The main reduction of a valve actuator: a hardened steel worm drives this wheel, which turns the output shaft. Heights are from the shaft's 58 mm shoulder, on which the wheel stands.

- Worm: single start, right-hand, module 2, 20° pressure angle; 24 mm pitch, 28 mm tip and 19 mm root diameter. Its axis crosses 52 mm from the shaft's, at height 22.
- Ratio 40:1.
- Shaft: 34.96 mm, with a key 10 mm wide whose top lies 20.5 mm from the axis, from 1.5 to 29.5 high.
- A circlip holds the wheel down at height 31.
- Room: 86 mm diameter above height 12.5, 75 mm below.
- Output 100 Nm either way at 5 rpm, in synthetic worm grease, for life.
- 2,000 a year.

Forty teeth of module 2 give an 80 mm pitch circle, which the 52 mm centre distance confirms. At 100 Nm the teeth carry 100/0.04 = 2.5 kN.

Straight teeth would meet the worm at points. I throat the rim with a 10 mm radius about the worm's axis and shape each gap to the worm's thread, so contact runs in lines across the teeth. The rim is 18 mm wide, centred on the worm, and 85 mm across. Below it the wheel narrows to a 52 mm hub, which stays inside the room and gives the key its full length.

Aluminium bronze, CuAl10, is strong enough for these teeth and slides well on hardened steel. The blank is turned from cast tube and the keyway broached. The teeth are then milled on five axes, because our hobbing machine cannot plunge straight in. That makes this a costly piece; a gear works with a plunging hob could make it more cheaply.

CAD program (CadQuery, mm):

```python
"""Worm wheel. Throated, so that the worm bears on lines across the teeth.

The shaft's shoulder, from which the brief counts heights, is at z = 38 here.
"""

from math import atan, cos, degrees, hypot, pi, radians, sin, tan
import cadquery as cq


def polar(r, angle):
    return r * cos(radians(angle)), r * sin(radians(angle))


def land(d, z0, z1, start=0, end=0):
    """A length of one diameter in a turned outline, with chamfers (negative in a bore)."""
    return [(d - 2 * start, z0)] * bool(start) + [(d, z0 + abs(start)), (d, z1 - abs(end))] + [(d - 2 * end, z1)] * bool(end)


SHAFT_H = 60
BACKLASH = 0.08
WORM_MODULE = 2
WORM_TEETH = 40
WORM_D = 24
WORM_LEAD = pi * WORM_MODULE  # at 4.8 degrees it locks itself
WORM_X = -(WORM_D + WORM_MODULE * WORM_TEETH) / 2
WHEEL_Z, WHEEL_TOP, WHEEL_FACE, WHEEL_HUB, WHEEL_BORE = 38, SHAFT_H + 9, 18, 52, 35
WHEEL_D, THROAT_R = 85, WORM_D / 2 - WORM_MODULE
WHEEL_HOLE = land(WHEEL_BORE, WHEEL_Z, WHEEL_TOP, -0.8)
KEY_WIDTH, KEY_HUB = 10, 20.8  # DIN 6885; hub from the axis


def turned(outside):
    """A round solid from its outside, as (diameter, z) from the bottom up."""
    points = [(0, outside[0][1]), *[(d / 2, z) for d, z in outside], (0, outside[-1][1])]
    return cq.Workplane("XZ").polyline(points).close().revolve(360, (0, 0), (0, 1))


def tooth_gap(height):
    """What the worm's thread rolls out of the wheel, at a height from their middle plane."""
    pitch_r, rise, lean = WORM_MODULE * WORM_TEETH / 2, WORM_MODULE / 2, tan(radians(20))
    near, far = -WORM_X - WHEEL_D / 2, ((WORM_D / 2 + 1.25 * WORM_MODULE) ** 2 - height ** 2) ** 0.5
    ends = []
    for side in (1, -1):
        flank = []
        for u in (near + (far - near) * k / 3 for k in range(4)):  # from the worm's axis toward the wheel's
            r = hypot(u, height)
            y = side * (WORM_LEAD / 4 + BACKLASH / 2 - (r - WORM_D / 2) * lean) + rise * atan(height / u)
            touch = (u - WORM_D / 2) / (side * lean * u / r + rise * height / r ** 2)
            flank.append(polar(hypot(WORM_X + u, touch), degrees(atan(touch / (-WORM_X - u)) + (y - touch) / pitch_r)))
        ends.append((flank, polar(-WORM_X - far, degrees(y / pitch_r))))
    (flank, root), (flank2, root2) = ends
    return (
        cq.Workplane("XY", origin=(0, 0, SHAFT_H + height))
        .moveTo(*flank[0])
        .spline(flank[1:], includeCurrent=True)
        .lineTo(*root)
        .lineTo(*root2)
        .lineTo(*flank2[-1])
        .spline(flank2[-2::-1], includeCurrent=True)
        .close()
        .val()
    )


rim = WHEEL_TOP - WHEEL_FACE
throat = cq.Solid.makeTorus(-WORM_X, THROAT_R, cq.Vector(0, 0, SHAFT_H), cq.Vector(0, 0, 1))
gap = cq.Solid.makeLoft([tooth_gap((WHEEL_FACE + 0.6) * k / 6) for k in range(-3, 4)])
gaps = (
    cq.Workplane("XY")
    .polarArray(0, 180 / WORM_TEETH, 360, WORM_TEETH)
    .eachpoint(lambda loc: gap.moved(loc))
)
keyway = cq.Workplane("XY").box(KEY_HUB, KEY_WIDTH, WHEEL_TOP, centered=(False, True, False))

result = (
    turned(land(WHEEL_HUB, WHEEL_Z, rim, 1) + land(WHEEL_D, rim, WHEEL_TOP))
    .cut(cq.Workplane(obj=throat))
    .cut(gaps)
    .cut(turned(WHEEL_HOLE))
    .cut(keyway)
)
```
